The tool of a palletizing arm is kept level by a link beside the forearm, between the elbow's rocker and the wrist. Its two pivots are 1,480 mm apart, each with a pair of taper bearings of 55 mm outside diameter, between fork ears 64 mm apart. It is pulled with up to 31 kN. At the forearm's steepest dip, the line between the pivots passes 147 mm from the elbow axis, at a point 283 mm from the upper pivot. A hub of 162 mm radius turns there in the same plane, so the link must stay clear of it. Should the controller fail, the forearm crushes the buffer of its stop and dips up to 5 degrees further; the line then passes only 122 mm from the axis, and the link must still clear the hub. Water and dust reach every side; 200 links a year.

A straight bar would run into the hub: the line between the pivots already lies 15 mm inside its radius. So the link is cranked. Its shank is set away from the elbow, and its inner face passes about 188 mm from the axis, which leaves some 26 mm. With the buffer crushed, only about 1.5 mm is left. So none of the 26 mm is to spare, and an edge that the flame leaves proud there must be ground back to the drawn line. The hub is left as cast, though, and may itself stand 2 mm proud; as drawn, the link could then strike it. So the inner face of shank and bend must move 3 mm further from the elbow, with the outer face left where it is, which leaves about 4.5 mm.

The crank costs bending. About 73 mm of offset turns 31 kN into 2.3 kN m. The shank is 55 mm thick and at least 63 mm wide, but the bend above it narrows to 58 mm. There the stress reaches about 76 MPa with the pull, which is low for S355. With the inner face moved, the bend is 55 mm wide and the stress about 85 MPa, which is still low.

The shape is flat, so it is flame-cut from 55 mm plate and needs no pattern. That leaves 4.5 mm to each fork ear. The eyes have radii of 39 and 38 mm, and at least 10.5 mm of steel round the bearings. The seats are bored from both sides against a 5 mm shoulder. Each eye has a threaded grease hole, and both faces are chamfered 1 mm.

The model, in OpenSCAD:

```openscad
// Front link.

$fn = 96;
eps = 0.01;

FOREARM_L = 1480;
LEAD_IN = 1;
PLATE_EDGE = 1;
PRESS = 0.04;
FIXTURE_D = 9;  // holes by which large pieces are screwed to the machine's table

// its shank lies along z, askew to its pivots
FRONT_LINK_Y = 80;
FRONT_LINK_W = 55;
FRONT_LINK_SKEW = 3.25;
FRONT_LINK_END = [-FOREARM_L * sin(FRONT_LINK_SKEW), -FOREARM_L * cos(FRONT_LINK_SKEW)];
SHANK_X = [FRONT_LINK_END.x - 38, FRONT_LINK_END.x + 28];

// [x, z, radius of a wrapped circle, radius of a rounded corner]
FRONT_LINK = [
    [0, 0, 39],
    [SHANK_X[0], -276, 0, 230],
    [FRONT_LINK_END.x, FRONT_LINK_END.y, 38],
    [SHANK_X[1], -1400, 0],
    [SHANK_X[1] - 3, -256, 0, 230]
];

// taper roller bearing 32006
BEARING_BORE = 30;
BEARING_D = 55;
BEARING_W = 17;
CAP_DEPTH = 7;

boss = FRONT_LINK_W / 2;
cone_face = boss - CAP_DEPTH - LEAD_IN;  // how far from a pivot's middle its bearings end
shoulder = cone_face - BEARING_W;

function unit(v) = v / norm(v);
function turned(v, a) = [v.x * cos(a) - v.y * sin(a), v.x * sin(a) + v.y * cos(a)];

// Directions of the straight lines from each circle to the next.
function tangents(circles) = [
    for (k = [0 : len(circles) - 1])
        let (a = circles[k], b = circles[(k + 1) % len(circles)], v = [b.x - a.x, b.y - a.y])
            turned(unit(v), asin((a[2] - b[2]) / norm(v)))
];

// Replaces rounded corners by their circles; a hollow corner has a negative radius.
function rounded(nodes) =
    let (n = len(nodes), ways = tangents(nodes)) [
        for (k = [0 : n - 1])
            let (node = nodes[k], u = -ways[(k + n - 1) % n], v = ways[k])
                len(node) == 4
                    ? let (c = [node.x, node.y] + unit(u + v) * node[3] / sin(acos(u * v) / 2))
                        [c.x, c.y, node[3] * sign(cross(v, u))]
                    : node
    ];

// The points around an anticlockwise row of corners, wrapped circles and rounded corners.
function outline(nodes) =
    let (circles = rounded(nodes), n = len(circles), ways = tangents(circles)) [
        for (k = [0 : n - 1])
            let (
                c = circles[k],
                before = ways[(k + n - 1) % n],
                after = ways[k],
                start = atan2(before.y, before.x) - 90,
                end = atan2(after.y, after.x) - 90,
                turn = (end - start + 720) % 360 - (c[2] < 0 ? 360 : 0),
                steps = c[2] == 0 ? 0 : ceil(abs(turn))
            )
                for (s = [0 : steps])
                    let (a = start + turn * s / max(steps, 1))
                        [c.x + c[2] * cos(a), c.y + c[2] * sin(a)]
    ];

// Moves each side of an anticlockwise polygon inwards.
function inset(points, d) =
    let (n = len(points)) [
        for (i = [0 : n - 1])
            let (
                p = points[i],
                u = turned(unit(p - points[(i + n - 1) % n]), -90),
                v = turned(unit(points[(i + 1) % n] - p), -90)
            )
                p - d * (u + v) / (1 + u * v)
    ];

// A plate about z = 0, with the edges of its two flat sides chamfered.
module plate(points, width, edge) {
    n = len(points);
    small = inset(points, edge);
    h = width / 2;
    polyhedron(
        points = concat(
            [for (p = small) [p.x, p.y, -h]],
            [for (p = points) [p.x, p.y, -h + edge]],
            [for (p = points) [p.x, p.y, h - edge]],
            [for (p = small) [p.x, p.y, h]]
        ),
        faces = concat(
            [[for (i = [0 : n - 1]) i]],
            [[for (i = [n - 1 : -1 : 0]) 3 * n + i]],
            [for (k = [0 : 2], i = [0 : n - 1])
                let (j = (i + 1) % n)
                    [k * n + i, (k + 1) * n + i, (k + 1) * n + j, k * n + j]]
        ),
        convexity = 6
    );
}

// Cutters, along z from their mouths

module drill(d, depth) {
    rotate_extrude()
        polygon([[0, -eps], [d / 2, -eps], [d / 2, depth], [0, depth + d / 2 / tan(59)]]);
}

module tap(d, pitch, depth) {
    translate([0, 0, -eps])
        cylinder(d = d, h = depth + eps);
    drill(d - pitch, depth + 3 * pitch);
}

module bore(d, depth) {
    translate([0, 0, -eps]) {
        cylinder(d = d, h = depth + eps);
        cylinder(r1 = d / 2 + LEAD_IN + eps, r2 = d / 2, h = LEAD_IN + eps);
    }
}

// Two bearing seats back to back, with a shoulder between them.
module boss_cuts() {
    for (side = [0, 1])
        mirror([0, 0, side])
            translate([0, 0, -boss])
                bore(BEARING_D - PRESS, boss - shoulder);
    translate([0, 0, -5])
        cylinder(d = BEARING_D - 6, h = boss + 5 + eps);
}

// A nipple's thread, and the hole from it to the room between a pivot's bearings.
module grease_way(eye, angle) {
    translate([eye.x, FRONT_LINK_Y, eye.y])
        rotate([0, -90 - angle, 0])
            translate([0, 0, -eye[2]]) {
                tap(6, 1, 7);
                drill(3, eye[2] - BEARING_BORE / 2 - 4);
            }
}

difference() {
    translate([0, FRONT_LINK_Y, 0])
        rotate([90, 0, 0])
            difference() {
                plate(outline(FRONT_LINK), FRONT_LINK_W, PLATE_EDGE);

                for (eye = [[0, 0], FRONT_LINK_END])
                    translate(eye)
                        boss_cuts();

                for (p = [[-26, -80], [(SHANK_X[0] + SHANK_X[1]) / 2, -1400]])
                    translate(p)
                        cylinder(d = FIXTURE_D, h = FRONT_LINK_W + 2, center = true);
            }

    grease_way(FRONT_LINK[0], 130);
    grease_way(FRONT_LINK[2], 200);
}
```
